- Shields the lower end of a waterjet cutting head from garnet thrown straight back while the jet pierces a plate.
- Datum: the lower end face of the steel guard nut that holds it.
- The nut's lip is 15 mm in bore and 3 mm long, and must itself be protected. Above the lip the seat is 17.78 mm in bore.
- The flat tail of another nut presses down from 5 mm above the datum.
- A carbide mixing tube, 7.14 mm across, runs through the middle, guided elsewhere. It is pulled out downward and must not be touched.
- Grains are 0.18 to 0.25 mm.
- Users replace it when worn; 3,000 a year, plus spares.

Garnet at close range cuts steel quickly, so the piece is tungsten carbide. A simple ring that can be pressed and sintered, with only its two faces ground, suits a wearing item.

The step does the holding. A flange of 17.5 by 2 mm rests on the lip and is clamped from above. The lower part, 14.8 mm across and 3 mm long, fills the lip down to its end. The gap there is 0.1 mm a side, or 0.2 mm at one side if the disc sits off centre. That is about one grain, so the steel behind it is largely covered.

The bore is 8 mm, which leaves 0.43 mm around the tube: enough to keep clear of it, while little rebound gets past.

The model, in OpenSCAD:

```openscad
// Wear disc. Origin: middle of the face that takes the rebound. It fills the guard nut's lip and so shields it.

$fn = 96;

TOP_Z = 111.5;
BODY_L = 21.5;
HEX_L = 16.7;
KNURL_L = 9.5;
NUT_GAP = 0.8;  // between the head's body and the nut that presses on the disc
SHANK_L = 4.5;
TAIL_L = 14;
HOLDER_L = 18.5;
HOLDER_GAP = 0.5;
DISC_D = 17.5;
DISC_FLANGE = 2;
DISC_FACE_D = 14.8;
DISC_BORE = 8;
NUT_L = KNURL_L + SHANK_L + TAIL_L;
NUT_Z = TOP_Z - HEX_L - BODY_L - NUT_GAP;
HOLDER_Z = NUT_Z - KNURL_L - SHANK_L - HOLDER_GAP;
LIP_Z = HOLDER_Z - HOLDER_L;
DISC_T = NUT_Z - NUT_L - LIP_Z;
LIP_T = DISC_T - DISC_FLANGE;
eps = 0.01;

// The face between the Z axis and a run of [diameter, z] corners.
module half_section(corners) {
    polygon(concat(
        [[0, corners[0][1]]],
        [for (c = corners) [c[0] / 2, c[1]]],
        [[0, corners[len(corners) - 1][1]]]
    ));
}

module disc() {
    difference() {
        rotate_extrude()
            half_section([[DISC_FACE_D, 0], [DISC_FACE_D, LIP_T], [DISC_D, LIP_T], [DISC_D, DISC_T]]);
        translate([0, 0, -eps])
            cylinder(d = DISC_BORE, h = DISC_T + 2 * eps);
    }
}

disc();
```
